- Side wall of a welded gantry trolley; it guides a lift post and holds the traverse drive.
- Datum: middle of its lower edge, which is welded to the trolley's floor.
- End walls close it in at x ±505. A 20 mm wing plate is welded to its outer face, 252 to 272 mm up.
- Four guide wheels on 22 mm shanks, which reach 13 mm into the wall: x ±100, at heights 55 and 395 mm. Up to 5 kN each, along x.
- The reducer's mounting plate lies on the inner face, centred at x -390, height 181. Four M10 screws hold it at ±88 and ±45 mm, and it is set 4 mm up or down.
- An 88 mm pinion passes through there. Four screw heads, 16 mm wide, stand into the wall at ±58 mm both ways.
- An M5 screw for an encoder at x -144, height 282.
- One per trolley, four a year.

Two needs pull the outline apart: the wing plate asks for little height, the upper wheels for much. The wall is 1,010 mm long and 285 mm high, enough to weld the wing below its top edge. In the middle an ear rises to 430 mm, narrowing from 600 to 340 mm, and carries the upper wheels. Placing them lower would shorten their lever and load them harder.

It is 15 mm S355, laser-cut and drilled. A wheel's 5 kN bears on its hole with 5,000 / (22 × 13) = 17.5 MPa. Those four holes are reamed, as the shanks locate the wheels.

The drive's window is 146 × 154 mm. At the end of the 4 mm setting the screw heads reach 70 mm from the centre, inside its 77 mm. They are then 251 mm up, 1 mm below the wing, so a plain window that clears them leaves no wall for the wing's lower weld. On the outer face that weld stops on each side of the window, which leaves 864 of its 1,010 mm. The window's top edge therefore lies 258 mm up, and bares 6 mm of the wing's edge. A 6 mm fillet joins the two there, laid from inside the trolley before the reducer is fitted. It runs the 130 mm between the rounded corners, which brings the lower weld to 994 mm; the upper one runs through. A window 150 mm high would bare only 4 mm, for a throat of 2.8 mm instead of 4.2. The M10 threads are in the wall itself. The outer edges are chamfered 0.5 mm before painting.

The model, in CadQuery:

```python
"""Rear wall."""

import cadquery as cq


def grid(dx, dy, x=0, y=0):
    """The corners of a rectangle about x, y; a pair if one side is 0."""
    return sorted({(x + i * dx / 2, y + j * dy / 2) for i in BOTH for j in BOTH})


BOTH = (-1, 1)
EDGE_BREAK = 0.5  # by 45 degrees, on the cut edges that hands and cables meet
CLEAR = {4: 4.5, 5: 5.5, 6: 6.6, 8: 9, 10: 11, 12: 13.5, 16: 17.5, 20: 22}  # ISO 273 medium
MODULE = 4
PINION_TEETH = 20
PINION_R = MODULE * PINION_TEETH / 2
RACK_W = 40
RACK_Z = 3180
PINION_X, PINION_Z = -390, RACK_Z + RACK_W - MODULE + PINION_R
REDUCER_SLOTS = grid(176, 90)
REDUCER_WINDOW = (146, 154)  # its top edge bares 6 of the wing's edge, for a fillet from inside
TROLLEY_L = 1040
WALL_T = 15
WALL_L = TROLLEY_L - 2 * WALL_T
FLOOR_Z = 3075
WALL_TOP = 3360
EAR_TOP = 3505
EAR = (300, 170)  # half its length at foot and top
LIFT_TEETH = 26
LIFT_R = MODULE * LIFT_TEETH / 2
LIFT_RACK_X = -56
PILLOW = dict(h=57.2, length=206, w=60, bolts=159, hole=20, foot=21, d=114, body=38, rim=62.5, ring=(-19, 32.6), grub=25)  # UCP210
PEDESTAL = (60, 100, 6)
PEDESTAL_PAD = (220, 70, 20)
PILLOW_Z = FLOOR_Z + PEDESTAL[1] + PEDESTAL_PAD[2]
SHAFT_X = LIFT_RACK_X - RACK_W + MODULE - LIFT_R
SHAFT_Z = PILLOW_Z + PILLOW["h"]
ENCODER = dict(d=58, length=45, shaft=12, stub=22, plug=25, tether=105, leaf=0.8)
VEE_RAIL = (1360, 120, 12)
VEE_WHEEL = dict(d=95, root=80, w=36, gap=4, axle=30, shank=22, stud=38)
VEE_WHEELS = grid(VEE_RAIL[1] + VEE_WHEEL["root"], 340, 0, 3300)


def trolley_wall(edge_break, *holes):
    """A side wall; its own y is the height above the trolley's floor."""
    side = [(WALL_L / 2, FLOOR_Z), (WALL_L / 2, WALL_TOP), (EAR[0], WALL_TOP), (EAR[1], EAR_TOP)]
    outline = [(x, z - FLOOR_Z) for x, z in side] + [(-x, z - FLOOR_Z) for x, z in reversed(side)]
    wall = cq.Workplane("XY").polyline(outline).close().extrude(WALL_T)
    if edge_break:
        wall = wall.faces("<Z or >Z").edges().chamfer(edge_break)
    for d, spots in ((VEE_WHEEL["shank"], VEE_WHEELS), *holes):
        wall = (
            wall.faces(">Z")
            .workplane(origin=(0, 0, 0))
            .pushPoints([(x, z - FLOOR_Z) for x, z in spots])
            .hole(d)
        )
    return wall


wall = trolley_wall(
    EDGE_BREAK,
    (10, [(PINION_X + x, PINION_Z + z) for x, z in REDUCER_SLOTS]),
    (CLEAR[5], [(SHAFT_X, SHAFT_Z + ENCODER["tether"])]),
)
window = (
    cq.Workplane("XY")
    .center(PINION_X, PINION_Z - FLOOR_Z)
    .rect(*REDUCER_WINDOW)
    .extrude(WALL_T)
    .edges("|Z")
    .fillet(8)
)

result = wall.cut(window)
```
